A robot gripper's metal fingers need a soft, replaceable face that keeps parts from slipping; two go on each gripper, 1200 a year. Each lies on a flat 24 mm wide and 26 mm long, which runs on at its inner end as an 18 mm neck, is centred 14 mm from the flat's free end and presses with 230 N, and the pair must hold a part that pulls along the faces with 97 N. The metal flats stand 28 mm apart when open, and at least 20 mm must stay free between the soft faces; the parts may be oily.

Grip here depends on friction, so the pad is rubber. Nitrile at 60 Shore A withstands oil. With an assumed friction of 0.5, two pads hold 2 × 0.5 × 230 = 230 N, 2.4 times the pull; an oily part will have less, so that needs a test.

The pad is glued on and measures 22 × 26 mm, which leaves a margin of 1 mm at the free end and both sides. At the inner end it runs 1 mm on to the neck, where its corners hang over slightly. The pressure is 230/(22 × 26) = 0.4 MPa, low for this rubber. It is 2 mm thick: the two faces stand 24 mm apart when open, and so thin a layer lets the part shift little under load.

Corners are rounded at 2 mm, because a sharp corner is where a bonded pad starts to lift. A flat shape like this is punched from sheet with a simple steel-rule die, and a worn one is scraped off and replaced.

The model, in build123d:

```python
"""Finger pad."""

from build123d import *

PAD = (22, 26, 2)


def rounded(points):
    """A face through corners (u, v), or (u, v, radius) where one is rounded."""
    face = Face(Wire.make_polygon([p[:2] for p in points]))
    for u, v, radius in (p for p in points if len(p) > 2):
        face = face.fillet_2d(radius, [face.vertices().sort_by_distance((u, v, 0))[0]])
    return face


def rod(d, z0, z1, at=Plane.XY):
    """A plain cylinder along the Z axis of a plane."""
    return Solid.make_cylinder(d / 2, z1 - z0, at.offset(z0))


def take(*solids):
    """Cuts solids out of the piece that is being built."""
    add(list(solids), mode=Mode.SUBTRACT)


PAD_OUTLINE = [(u * PAD[0] / 2, v * PAD[1] / 2, 2) for u, v in ((-1, -1), (1, -1), (1, 1), (-1, 1))]
outline = rounded(PAD_OUTLINE)
holes = []
thick = PAD[2]

with BuildPart() as plate:
    extrude(outline, thick)
    for u, v, d in holes:
        take(rod(d, 0, thick, Plane((u, v, 0))))

result = plate.part
```
